- Turns under a gear and pushes 1.75 mm filament against a toothed idler wheel.
- Datum: x along the axis, from the feeder's middle.
- Ball bearings 5 x 8 x 2.5 mm at x 1.5 to 4 and 29.5 to 32. Their outer rings are fixed in plastic; the shaft must enter both by hand.
- Filament centre at x 9, 4.55 mm from the axis; each wheel sinks 0.125 mm into it.
- Idler: 9.1 mm away. Its coupling ring has 18 teeth, module 0.5, 20°, shift 0.1, at x 16 to 20.
- Gear hub: bore 5.92 mm, x 23 to 29, pushed on from the outer end.
- Pinch 60 N; stall torque 0.38 N m.
- Indoor air, abrasive filaments.
- The workshop cuts straight teeth only.
- 2,000 a year.

Cutting the wheel on the shaft itself leaves no joint to slip at 0.38 N m and no runout between two pieces. I turn it from 16MnCr5, hob both sets of teeth and case-harden the teeth, so that they resist wear over a tough core.

The gripping band has 24 teeth of module 0.3, 3.6 mm wide. Straight teeth would vanish in a deep groove, so the filament's groove is only 0.1 mm deep, with a 4 mm radius. The neck between the bands is 6.4 mm, just below the gripping teeth's roots, so the hob clears it. That hob must be no more than 16 mm across: at the band's end it then reaches 5.1 mm along the shaft, and the 10.1 mm coupling ring starts 5.2 mm away. A common 25 mm hob would reach 6.5 mm and cut into the ring.

The journals are ground to 4.99 mm and slide into the bearings. A shoulder stands 0.2 mm from each bearing and limits end play. The gear is pressed onto a knurled 6 mm seat, 0.08 mm tight, as far as a 7 mm collar. Chamfered ends lead the shaft in.

The model, in CadQuery:

```python
"""Drive shaft, built along z: z here, and each name in _X, is the brief's x."""

import math
import cadquery as cq

SHAFT_D = 5
HUB_X = 23
PATH_X = 9
SYNC_MODULE, SYNC_TEETH, SYNC_SHIFT, SYNC_W, SYNC_BACKLASH = 0.5, 18, 0.1, 4, 0.06  # shifted to mesh on 1.75 filament, and still in mesh on 2.0
GRIP_MODULE, GRIP_TEETH, GRIP_W, GRIP_BACKLASH = 0.3, 24, 3.6, 0.18  # cut thin, so that they come to a point
GROOVE_D, GROOVE_R = 7.6, 4  # a wide, shallow groove leaves the hobbed teeth a land of only 0.12 under the filament
NECK_D, WHEEL_L, WHEEL_END = 6.4, 14, 0.6  # the neck runs on 0.6 beyond the teeth at both ends
GRIP_X = PATH_X - GRIP_W / 2
WHEEL_X = GRIP_X - WHEEL_END
SYNC_X = WHEEL_X + WHEEL_L - WHEEL_END - SYNC_W
BEARING_W = 2.5
BEARING_X = (1.5, 29.5)
JOURNAL_D = SHAFT_D - 0.01  # the bearings are tight in their plastic seats; the greased journals slide into them, so that no pressing force crosses the balls
SHOULDER_D, SEAT_D, COLLAR_D, END_PLAY, LEAD, SEAT_LEAD = 5.8, 6, 7, 0.2, 0.3, 0.2
SHAFT_ENDS = (BEARING_X[0] + END_PLAY, BEARING_X[1] + BEARING_W - END_PLAY)
SHOULDERS = (BEARING_X[0] + BEARING_W + END_PLAY, BEARING_X[1] - END_PLAY)


def involute(x, module, teeth, backlash, shift=0):
    """Outline of a spur gear of 20 degrees, with a tooth on +x."""
    pressure, pitch = math.radians(20), module * teeth / 2
    base, root, tip = pitch * math.cos(pressure), pitch + (shift - 1.25) * module, pitch + (shift + 1) * module
    start = max(base, root)

    def flank(r, tooth, side):
        roll = math.acos(min(base / r, 1))
        half = ((math.pi / 2 + 2 * shift * math.tan(pressure)) * module - backlash) / (2 * pitch) + math.tan(pressure) - pressure - math.tan(roll) + roll
        angle = 2 * math.pi * tooth / teeth + side * half
        return r * math.cos(angle), r * math.sin(angle)

    outline = cq.Workplane("XY", origin=(0, 0, x)).moveTo(*flank(root, 0, -1))
    for k in range(teeth):
        if root < base:
            outline = outline.lineTo(*flank(base, k, -1))
        outline = (
            outline.threePointArc(flank(pitch, k, -1), flank(tip, k, -1))
            .threePointArc(flank(tip, k, 0), flank(tip, k, 1))
            .threePointArc(flank(pitch, k, 1), flank(start, k, 1))
        )
        if root < base:
            outline = outline.lineTo(*flank(root, k, 1))
        outline = outline.threePointArc(flank(root, k + 0.5, 0), flank(root, k + 1, -1))
    return outline.close()


def cylinder(d, start, end):
    return cq.Workplane("XY", origin=(0, 0, start)).circle(d / 2).extrude(end - start)


def feed_wheel():
    """What the drive and idler wheels share: a band of fine teeth with the filament's groove, a neck and the synchronising teeth."""
    groove = cq.Solid.makeTorus(GROOVE_D / 2 + GROOVE_R, GROOVE_R, cq.Vector(0, 0, PATH_X), cq.Vector(0, 0, 1))
    return (
        involute(GRIP_X, GRIP_MODULE, GRIP_TEETH, GRIP_BACKLASH)
        .extrude(GRIP_W)
        .cut(groove)
        .union(cylinder(NECK_D, WHEEL_X, WHEEL_X + WHEEL_L))
        .union(involute(SYNC_X, SYNC_MODULE, SYNC_TEETH, SYNC_BACKLASH, SYNC_SHIFT).extrude(SYNC_W))
    )


shaft = (
    cylinder(JOURNAL_D, *SHAFT_ENDS)
    .edges("%CIRCLE")
    .chamfer(LEAD)
    .union(cylinder(SHOULDER_D, SHOULDERS[0], WHEEL_X))
    .union(cylinder(COLLAR_D, SYNC_X, HUB_X))
    .union(cylinder(SEAT_D, HUB_X, SHOULDERS[1]).faces(">Z").edges().chamfer(SEAT_LEAD))
    .union(feed_wheel())
)

result = shaft
```
